Two uprights carry a cart's controls. This part ties their tops together and is the base for everything above.

Datum: level of the uprights' tops, midway between them; distances run rearward.
- Uprights: 40 mm deep, 30 wide, centred 115 mm to each side; permanent joint.
- Two sheet housings straddle the part with cheeks 272 mm apart inside. Their side screws lie 13 mm below the datum: M4 at 114 and 142 mm, M5 at 26 and 86 mm.
- A radio stand on top: four M4 at 26 and 42 mm, 95 mm to each side.
- A control box, 260 mm wide, hangs from 21 to 132 mm, its top 3 mm below the datum. Cables rise from it through 25 mm grommets at 90 mm, 40 mm to each side.
- Up to 210 N on each M5 screw from the push handle.
- Keep within 190 mm rearward. 60 a year.

Everything here is screwed on from the sides or the top, so a channel open downward gives all the faces in one piece. I laser-cut it from 2 mm DC01 and fold it to 272 mm outside, which fills the space between the cheeks. It is 177 mm long, from 22 mm ahead of the uprights' centres to 155 mm behind, and so covers the uprights and all the screws.

The flanges are 24 mm deep, which leaves metal all round screws that sit 15 mm below the top face. Between flange and control box there are only 4 mm, too little for a loose nut and a spanner. Clinch nuts, 2 mm high, fit and give the thin sheet real threads; the top has four more.

Two 35 mm holes clear the box's grommets and let their cables through. The channel is welded to the uprights and coated with them, its threads masked.

The model, in FreeCAD:

```python
"""Head plate. Origin: level with its top face, 350 mm ahead of the brief's datum and 2 mm above it; x points forward, z up.

MAST_TOP, HEAD_Z and HEAD_SCREW_Z are heights above the floor.
"""

import FreeCAD as App
import Part
from FreeCAD import Vector

SHEET = 2
CLINCH = {3: (4.2, 6.3, 1.5), 4: (5.4, 7.9, 2), 5: (6.4, 8.7, 2), 6: (8.7, 11, 4)}  # self-clinching nuts: hole, body, height
GROMMET_HOLE = 25
SIDES = (-1, 1)
MAST_TOP = 925
BOX_TOP_GROMMETS = [(-440, -40), (-440, 40)]
HEAD_X, HEAD_W, HEAD_FLANGE, HEAD_SCREW_Z = (-505, -328), 272, 24, 912
HEAD_Z = MAST_TOP + SHEET
CONSOLE_SCREW_X = (-492, -464)
SWITCH_SCREW_X = (-436, -376)
STAND_X = -340
STAND_FEET = [(x, s * 95) for x in (-52, -36) for s in SIDES]  # from the stand's front face


def rounded_block(x, width, bottom, top, radius):
    """A block between two x positions, centred on y = 0, with its two long top edges rounded."""
    block = Part.makeBox(x[1] - x[0], width, top - bottom, Vector(x[0], -width / 2, bottom))
    edges = [e for e in block.Edges
             if abs(e.CenterOfMass.z - top) < 1e-3 and abs(abs(e.CenterOfMass.y) - width / 2) < 1e-3]
    return block.makeFillet(radius, edges)


def channel(x, width, depth, t, radius=None):
    """A folded U, open downward, with its back on z = 0."""
    radius = radius or t
    outside = rounded_block(x, width, -depth, 0, radius + t)
    inside = rounded_block(x, width - 2 * t, -depth, -t, radius)
    return outside.cut(inside)


def drill(shape, points, axis, d, depth):
    """Holes that reach this far to either side of the points."""
    return shape.cut([Part.makeCylinder(d / 2, 2 * depth, p - axis * depth, axis) for p in points])


def moved(points, u=0, v=0):
    return [(a + u, b + v) for a, b in points]


Y, Z = Vector(0, 1, 0), Vector(0, 0, 1)

plate = channel(HEAD_X, HEAD_W, HEAD_FLANGE, SHEET)
plate = drill(plate, [Vector(x, 0, HEAD_SCREW_Z - HEAD_Z) for x in CONSOLE_SCREW_X], Y, CLINCH[4][0], HEAD_W)
plate = drill(plate, [Vector(x, 0, HEAD_SCREW_Z - HEAD_Z) for x in SWITCH_SCREW_X], Y, CLINCH[5][0], HEAD_W)
plate = drill(plate, [Vector(x, y, 0) for x, y in moved(STAND_FEET, STAND_X)], Z, CLINCH[4][0], SHEET)
plate = drill(plate, [Vector(x, y, 0) for x, y in BOX_TOP_GROMMETS], Z, GROMMET_HOLE + 10, SHEET)

result = plate
Part.show(result)
```
